Design the plug that closes the tail of a pressure hull and carries the servos on its dry side and the thruster on its wet side. Origin: the shell's aft end face on the hull's axis; z aft, x starboard, y up; mm.

- Shell: 126 H8 bore from z = −22.5 to −3.5, which then widens to 128.4 at the end face to lead the O-rings in; six M3 threads on radius 67.5, every 60° from the top.
- Dry side, at z = −22.5: a servo frame on four M4 screws at (±24, ±24).
- Wet side: three M4 posts at (38, 0) and (−19, ±32.9), which pass on 98 N of thrust, and an M16 × 1.5 connector on the axis.
- A fairing with a 143.2 bore slips over it; four M3 screws enter radially at z = 5, on the diagonals.
- Sea pressure 1.0 MPa, proof 1.5; inside pressure up to 0.07 MPa if a battery vents.
- Three needed a year.

The sea pushes this plug into the hull with 1.0 × π × 63² = 12.5 kN. I let a flange take that on the shell's end face, where it presses with about 4 MPa. The six M3 screws then mainly hold against a venting battery: 870 N, or 145 N each.

The web is 14 mm thick. As a plate held at the flange it sees about 26 MPa, and twice that at the edge of the connector's hole, which 6061-T6 carries easily even in the proof test. The same 14 mm take blind M4 threads from both faces; none goes through, so none needs sealing.

Two O-rings of 3.5 mm cord lie in the 126 bore, in grooves 2.8 deep. The wet side is dished to radius 52, which leaves 8 mm of wall under the grooves. The flange is 143 across and 10 thick, enough for the fairing's radial threads at mid-height. All of it is turned from bar, and the holes are drilled in a jig.

CAD program (build123d, mm):

```python
"""Tail bulkhead. Here z = 0 is the hull's end, 99 mm aft of the shell's end face; x and y are the brief's."""

import math
from functools import cache
from build123d import *

DIAGONALS = (45, 135, 225, 315)
BREAK = 0.5  # chamfer on edges and seams
PITCH = {3: 0.5, 4: 0.7, 5: 0.8, 8: 1.25}
CLEAR = {3: 3.4, 4: 4.5, 5: 5.5, 8: 9}
BLIND = 9.2  # thread depth of the blind M4 holes
SEAL_PLAY = 0.06
GROOVE_DEEP, GROOVE_WIDE = 2.8, 4.7  # for 3.5 mm cord
SHELL_END = -99
SEAT_R, SEAT_END, SEAT_GROOVES = 63, -121.5, (-116.5, -108.5)
TAIL_FLANGE_R, TAIL_FLANGE_END, TAIL_DISH_R, TAIL_WEB = 71.5, -89, 52, 14
TAIL_WET = SEAT_END + TAIL_WEB
FLANGE_SCREW_R, FLANGE_SCREWS = 67.5, (0, 60, 120, 180, 240, 300)
FAIRING_SCREW_Z = -94
FRAME_SCREW = 24
POST_R = 38
POSTS = (60, 180, 300)
CLAMP_TURN = Rot(0, 0, 90)  # a quarter turn, which brings one of the posts to starboard


def sin(angle):
    return math.sin(math.radians(angle))


def cos(angle):
    return math.cos(math.radians(angle))


def clock(angle, r):
    return r * sin(angle), r * cos(angle)


def radial(angle, r, z):
    """At a station: z points outward, at an angle from the top; x points aft."""
    return Location(Plane((*clock(angle, r), z), x_dir=(0, 0, 1), z_dir=(*clock(angle, 1), 0)))


def facing(point, way):
    """At a point, with z pointing out of the face."""
    return Location(Plane(point, z_dir=way))


AHEAD = (0, 0, -1)
UP = (Align.CENTER, Align.CENTER, Align.MIN)


def half_section(outline):
    """A lathe section through points (r, z). A list of three points in it is an arc, a longer list a curve."""
    runs = [run if isinstance(run, list) else [run] for run in outline]
    with BuildSketch(Plane.XZ, mode=Mode.PRIVATE) as section:
        with BuildLine():
            for run, following in zip(runs, runs[1:] + runs[:1]):
                if len(run) == 3:
                    ThreePointArc(*run)
                elif len(run) > 3:
                    Spline(*run)
                if math.dist(run[-1], following[0]) > 1e-6:
                    Line(run[-1], following[0])
        make_face()
    return section.sketch


def backward(outline):
    return [run[::-1] if isinstance(run, list) else run for run in outline[::-1]]


def turned(outside, inside=()):
    """The section between two outlines that both run along +z; without an inside it is solid."""
    return half_section(list(outside) + backward(list(inside)))


def groove(r0, r1, z, width):
    return half_section([(r0, z), (r1, z), (r1, z + width), (r0, z + width)])


@cache
def tapped(d, depth=BLIND):
    """A blind thread below z = 0, with the core drill's run-out and point."""
    core, end = (d - PITCH[d]) / 2, depth + 1.6 * PITCH[d]
    with BuildPart(mode=Mode.PRIVATE) as hole:
        revolve(half_section([(0, 0.5), (d / 2, 0.5), (d / 2, -depth), (core, -depth), (core, -end), (0, -end - 0.6 * core)]), Axis.Z)
    return hole.part


WET_THREAD = 16
SHELL_THREADS = [Pos(*clock(a, FLANGE_SCREW_R), SHELL_END) for a in FLANGE_SCREWS]
FRAME_SCREWS = [(a * FRAME_SCREW, b * FRAME_SCREW) for a in (-1, 1) for b in (-1, 1)]
POST_SCREWS = [clock(a, POST_R) for a in POSTS]
TAIL_PLUG_OUTSIDE = [(0, SEAT_END), (SEAT_R - 1, SEAT_END), (SEAT_R - SEAL_PLAY, SEAT_END + 1), (SEAT_R - SEAL_PLAY, SHELL_END), (TAIL_FLANGE_R, SHELL_END), (TAIL_FLANGE_R, TAIL_FLANGE_END - 1), (TAIL_FLANGE_R - 1, TAIL_FLANGE_END)]
TAIL_PLUG_INSIDE = [(0, TAIL_WET), (TAIL_DISH_R, TAIL_WET), (TAIL_DISH_R, TAIL_FLANGE_END - BREAK), (TAIL_DISH_R + BREAK, TAIL_FLANGE_END)]
FRAME_THREADS = [facing((*at, SEAT_END), AHEAD) for at in FRAME_SCREWS]
POST_FEET = [CLAMP_TURN * Pos(*at, TAIL_WET) for at in POST_SCREWS]
FAIRING_THREADS = [radial(a, TAIL_FLANGE_R, FAIRING_SCREW_Z) for a in DIAGONALS]
FAIRING_THREAD = 6

with BuildPart() as bulkhead:
    revolve(turned(TAIL_PLUG_OUTSIDE, TAIL_PLUG_INSIDE), Axis.Z)
    for z in SEAT_GROOVES:
        revolve(groove(SEAT_R - GROOVE_DEEP, SEAT_R, z, GROOVE_WIDE), Axis.Z, mode=Mode.SUBTRACT)
    with Locations((0, 0, SEAT_END)):
        Cylinder(WET_THREAD / 2, TAIL_WEB, align=UP, mode=Mode.SUBTRACT)
    with Locations(*SHELL_THREADS):
        Cylinder(CLEAR[3] / 2, TAIL_FLANGE_END - SHELL_END, align=UP, mode=Mode.SUBTRACT)
    with Locations(*FRAME_THREADS, *POST_FEET):
        add(tapped(4), mode=Mode.SUBTRACT)
    with Locations(*FAIRING_THREADS):
        add(tapped(3, FAIRING_THREAD), mode=Mode.SUBTRACT)

result = bulkhead.part
```
